When a drive chain has worn, its lower run can sag on to the steel floor of the robot's tub. We want something for it to lie on, 120 a year.

Datum: the floor, under the chain's middle plane and half way between its sprockets. The chain is 36 wide and runs along y at about 0.4 m/s. Its sprockets stand 717 apart. Taut, its underside is 13 above the floor. A slack run weighs about 2 kg. The floor has two M6 threads, 36 to the inner side of the chain's middle plane and 40 each way along it. The tub wall stands at least 26 to the outer side, a bearing rail at least 65 to the inner.

Bilge water, grease and grit collect here. The screws must not come loose, as nobody sees them for months.

Twenty newtons of chain at 0.4 m/s is a light duty, so a plain plastic pad will do where a roller or a second idler would only collect grit. Acetal slides without oil and takes up little water.

It is 158 x 68 and 4 mm thick, which leaves 9 mm under a taut chain. It lies off centre: it covers the chain's full width with 2 mm to spare outside, and on the inner side reaches past the two screws, whose heads then stand well clear of the chain. To the wall there are at least 6 mm.

One pad alone is too short for the run. Some 280 mm would hang free beyond each end, and once the run is only 1.5 mm longer than when taut, it would touch the steel floor about 100 mm past the pad. So four lie end to end under each run, 480 a year. From middle to middle they are 160 apart, which leaves 2 mm between them for growth in heat. Together they cover 638 of the 717, and end 40 mm short of the sprockets' centres, where the teeth hold the chain up.

The floor's two threads serve the inner pair of pads. Its designer is asked for six more M6 threads under each run, in line with those two, 120, 200 and 280 each way from the middle. One of them lies under a cross tube, 48 above the floor, where a short angled key still turns the screw.

Plastic creeps under a screw head, and the screw would loosen. So the holes are 8.5, for steel sleeves of 8 as long as the pad is thick, and these take the clamping. The screws go in with thread lock against vibration; it also seals their threads, which go through the floor. Flat sheet, laser cut with 6 mm corners, needs no further work.

CAD program (CadQuery, mm):

```python
"""Floor strip. The origin is on the floor under the pad's middle, 14 to the inner side of the chain's middle plane; x points to the tub wall, y along the chain."""

import cadquery as cq

EDGE = 0.5  # a hole is so much wider than its sleeve
STRIP = (68, 158, 4)  # four lie end to end under a run, 160 from middle to middle, with room to grow in heat
STRIP_SCREW_X = -22
STRIP_SCREWS = 80
STRIP_SLEEVE = (8, 6.2, STRIP[2])  # it takes the screw's load off the plastic
STRIP_HOLES = [(STRIP_SCREW_X, s * STRIP_SCREWS / 2) for s in (-1, 1)]

pad = (
    cq.Workplane("XY")
    .box(*STRIP, centered=(True, True, False))
    .edges("|Z")
    .fillet(6)
)
holes = (
    cq.Workplane("XY")
    .pushPoints(STRIP_HOLES)
    .circle((STRIP_SLEEVE[0] + EDGE) / 2)
    .extrude(STRIP[2])
)

result = pad.cut(holes)
```
